Behind a fold-down keyboard in a machine door is a sheet-metal box. Its rear wall has an opening through which fitters reach the keyboard's fixings. In use it must be closed, so that nobody can reach from the keyboard into the machine.

- Opening: 450 × 200 mm, in a wall 500 mm wide.
- Threads in that wall, from the opening's centre: M4 at ±180 mm across, ±111 mm up and down.
- The keyboard's cable and its plug pass through a rubber grommet made for a 22 mm hole, 140 mm to the left of the centre as seen from the machine side.
- It may come off only with a tool, from the machine side.
- 30 a year.

A flat plate closes the opening, and screws that are reached only from the machine side make it a proper guard. It is laser cut from 1.5 mm DC01 and powder coated. It needs no folds, since the wall behind supports its edges.

The plate is 480 × 242 mm. It overlaps the opening by 15 mm at the ends and 21 mm above and below, where the screws sit. That puts each screw 10 mm from the plate's edge and still leaves 10 mm of wall at each end.

Four 4.5 mm holes pass the M4 screws. The 22 mm hole is the grommet's own size; the rubber keeps the cut edge off the cable. The corners have 8 mm radii, so they don't scratch a fitter's hands.

The part in CadQuery (millimetres):

```python
"""Desk cover. Screwed on from inside the cabinet: no hand gets from the keyboard to the machine."""

import cadquery as cq

SHEET = 1.5
CLEARANCE = {3: 3.4, 4: 4.5, 5: 5.5, 6: 6.6, 8: 9, 10: 11, 12: 13.5}
DESK_COVER = (480, 242)
COVER_SCREW = (180, 111)
KEY_CABLE_U = 140
GROMMET_D = 22
SIGNS = (-1, 1)


def corners(x, y):
    return [(i * x, j * y) for i in SIGNS for j in SIGNS]


result = (
    cq.Workplane("XY")
    .rect(*DESK_COVER)
    .extrude(-SHEET)
    .edges("|Z")
    .fillet(8)
    .faces(">Z")
    .workplane(origin=(0, 0, 0))
    .pushPoints(corners(*COVER_SCREW))
    .hole(CLEARANCE[4])
    .pushPoints([(-KEY_CABLE_U, 0)])
    .hole(GROMMET_D)
)
```
